Air cylinders open and shut the lid of our pouch cell sealer, one on each side. The rod of each ends in a ball eye, and this part anchors that eye to the floor plate. Measure from the eye's centre plane, inward, and from the plate's border, upward.

- **Eye:** bore 10 mm, ball 14 mm wide, body of 13 mm radius. Its axis lies level, 14 mm up, square to the centre plane. The body rocks about that axis as the lid moves. A washer 2 mm thick and 20 mm across goes between ball and anchor.
- **Plate:** aluminium, 14 mm thick. It begins 5 mm inward; at 30 mm a raised floor stands in the way. From below it is open only as far as 20 mm inward, where the housing's wall stands under it.
- **Load at 7 bar:** 345 N down when the lid opens, 290 N up when it shuts, up to 150 times an hour.

Two a machine makes 400 a year.

Between the washer and the raised floor there are 21 mm, so the anchor is a plain block, 20 x 28 x 26 mm, with no foot. It is milled from 6061-T6 flat bar and anodised.

An M10 thread runs right through it, 14 mm above the plate, and takes the screw that carries the eye. Its 20 mm of length gives the steel screw a long hold in aluminium. It is tapped square to the face that the washer is drawn against.

With no room beside the block, two M5 screws come up through the plate. They sit 4 mm off the middle, toward the eye, because the load hangs 9 mm outside the block. When the rod pulls up, the block tips on its inner edge and the screws take 290 x 29 / 14 = 600 N, or 300 N each. On the middle line it would be 290 x 29 / 10 = 840 N, and the housing's wall would cover part of the screws' heads. They stand 18 mm apart, one on each side of the M10 thread.

The part in OpenSCAD (millimetres):

```openscad
// Eye block. Anchors a lid cylinder's rod end on the floor plate.
// Drawn from the middle of its underside, 19 mm inward from the eye's centre plane; x points outward, to the eye.

$fn = 96;
eps = 0.01;

PITCH = 0.8;  // M5, ISO 261
BASE_H = 70;
BASE_FOOT_H = 20;
BASE_TOP = BASE_FOOT_H + BASE_H;
DECK_T = 14;
DECK_Z = BASE_TOP + DECK_T;
EYE_Z = 118;
EYE_BLOCK = [20, 28, 26];
EYE_SCREWS = [[4, -9], [4, 9]];
EYE_THREAD = 10;

// A hole from the origin down along -z.
module drilled(d, depth) {
    translate([0, 0, -depth])
        cylinder(d = d, h = depth + eps);
}

// A blind thread, drilled three pitches deeper.
module tapped(d, pitch, depth) {
    drilled(d, depth);
    drilled(d - pitch, depth + 3 * pitch);
}

difference() {
    translate([-EYE_BLOCK[0] / 2, -EYE_BLOCK[1] / 2, 0])
        cube(EYE_BLOCK);

    translate([EYE_BLOCK[0] / 2, 0, EYE_Z - DECK_Z])
        rotate([0, 90, 0])
            drilled(10, EYE_BLOCK[0] + eps);  // tapped through

    for (p = EYE_SCREWS)
        translate([p[0], p[1], 0])
            rotate([180, 0, 0])
                tapped(5, PITCH, EYE_THREAD);
}
```
